- Job: top and back of a hood over the moving tail of a lifting arm, against fingers and dust.
- Datum: the arm's upper pivot; distances go backward and upward.
- Support: a bar 110 mm wide. Its top lies on a line that slopes up at 27° toward the back, from 50 mm in front and 87 mm up to 190 mm behind and 209 mm up. It has M6 threads at 170 and 255 mm along that slope, 24 mm either side of centre.
- The head under the hood is 134 mm wide. Flat cheeks, 2 mm thick, close both sides and follow the strip's outline.
- Inside, the tail sweeps up to 355 mm behind and 150 mm up.
- Below, a cylinder's cover reaches 445 mm back; its top comes up to 218 mm below the pivot. It rocks as the arm moves: its top back edge goes from 444 mm behind and 223 mm below the pivot to 424 mm behind and 218 mm below. The hood must end above it.
- No load but a hand leaning on it.
- 60 a year.

A guard with no working load can be thin sheet. I use 2 mm DC01, which folds well, and cut the whole run of roof, top, back and lip as one laser blank with four bends of 2 mm inside radius. That leaves no seam across the top for mist to enter.

The strip is 135 mm wide, which gives the 134 mm head 1 mm of play between the cheeks. It starts on the 27° slope, lies flat at 214 mm above the pivot, drops at 45° and then runs straight down, 450 mm behind the pivot. The tail has more than 60 mm of air above it and more than 90 mm behind.

The back ends in a lip, because the cylinder's cover rocks. A plain edge 212 mm below the pivot would clear the cover's highest point by 6 mm, but the opening between it and the cover's back edge would change between 12 and 25 mm, which can trap a finger. So the fourth bend comes 217 mm below the pivot, and from there a lip 35 mm deep runs forward and 14° upward, because the cover's edge rises 5 mm as it rocks 20 mm forward. The lip's underside is 215.5 mm below the pivot where that edge lies at 223 mm, and 210.5 mm where it lies at 218 mm. The slit over the edge thus stays between 7 and 8 mm, and doesn't close on a fingertip. I ask the cheeks' designer to bring their back corners down to 217 mm below the pivot too, and to let their lower edges follow the lip, so that its ends are closed. Four 6.6 mm holes meet the M6 threads in the bar, so the hood lifts off after four screws.

The part in CadQuery (millimetres):

```python
"""Hood strip. The origin is the arm's upper pivot, midway across the hood; x points forward, y up and z across."""

import math
import cadquery as cq

PIVOT_X, PIVOT_Z = 85, 2498  # upper pivot of the links, from the slew axis and the floor
CLEAR = {4: 4.5, 5: 5.5, 6: 6.6, 8: 9, 10: 11, 12: 13.5, 16: 17.5, 20: 22}
PLATE_T, HEAD_INSIDE = 12, 110
HEAD_BACK, HEAD_FRONT, HEAD_BROW, ROOF_SLOPE = -105, 135, 2585, 27
COVER_SCREWS, COVER_SCREW_Y = (170, 255), 24
SHEET = 2
BEND_R = 2
COVER_BACK = -365
COVER_BOTTOM = 2281  # where the back bends into its lip
COVER_LIP, LIP_RISE = 35, 14  # depth and slope of the lip, which follows the edge of the rocking cylinder cover
COVER_CORNER = 70
COVER_FRONT = -2
COVER_W = HEAD_INSIDE + 2 * PLATE_T + 1
Z = cq.Vector(0, 0, 1)


def sin(degrees):
    return math.sin(math.radians(degrees))


def cos(degrees):
    return math.cos(math.radians(degrees))


def tan(degrees):
    return math.tan(math.radians(degrees))


def on_roof(along, under):
    """x and z of a point up the head's slope from its brow."""
    return HEAD_FRONT - along * cos(ROOF_SLOPE) - under * sin(ROOF_SLOPE), HEAD_BROW + along * sin(ROOF_SLOPE) - under * cos(ROOF_SLOPE)


def bent_sheet(corners, width, radius=BEND_R):
    """Sheet folded along the outside corners given, which turn left."""
    points = [cq.Vector(*c, 0) for c in corners]
    inward = [Z.cross(b - a).normalized() for a, b in zip(points, points[1:])]
    bisectors = [inward[0], *((a + b) * (1 / (1 + a.dot(b))) for a, b in zip(inward, inward[1:])), inward[-1]]
    inside = [(p + n * SHEET).toTuple()[:2] for p, n in zip(points, bisectors)]
    sheet = cq.Workplane("XY").workplane(offset=-width / 2).polyline(corners + inside[::-1]).close().extrude(width)
    for bends, r in ((corners[1:-1], radius + SHEET), (inside[1:-1], radius)):
        for x, y in bends:
            sheet = sheet.edges(cq.selectors.NearestToPointSelector((x, y, 0))).fillet(r)
    return sheet


def from_pivot(x, z):
    return (x - PIVOT_X, z - PIVOT_Z)


def cover_corners():
    """The hood's outside, from its front edge on the slope, over the top, down the back and along the lip."""
    def slope(x):
        return HEAD_BROW + (HEAD_FRONT - x) * tan(ROOF_SLOPE) + SHEET / cos(ROOF_SLOPE)
    top = slope(HEAD_BACK - 4)
    return [from_pivot(COVER_FRONT, slope(COVER_FRONT)), from_pivot(HEAD_BACK - 4, top), from_pivot(COVER_BACK + COVER_CORNER, top), from_pivot(COVER_BACK, top - COVER_CORNER), from_pivot(COVER_BACK, COVER_BOTTOM),
            from_pivot(COVER_BACK + COVER_LIP, COVER_BOTTOM + COVER_LIP * tan(LIP_RISE))]


roof = cq.Plane(
    origin=(*from_pivot(*on_roof(0, -SHEET)), 0),
    xDir=(-cos(ROOF_SLOPE), sin(ROOF_SLOPE), 0),
    normal=(sin(ROOF_SLOPE), cos(ROOF_SLOPE), 0),
)
strip = (
    bent_sheet(cover_corners(), COVER_W)
    .copyWorkplane(cq.Workplane(roof))
    .pushPoints([(along, side * COVER_SCREW_Y) for side in (-1, 1) for along in COVER_SCREWS])
    .hole(CLEAR[6], SHEET)
)

result = strip
```
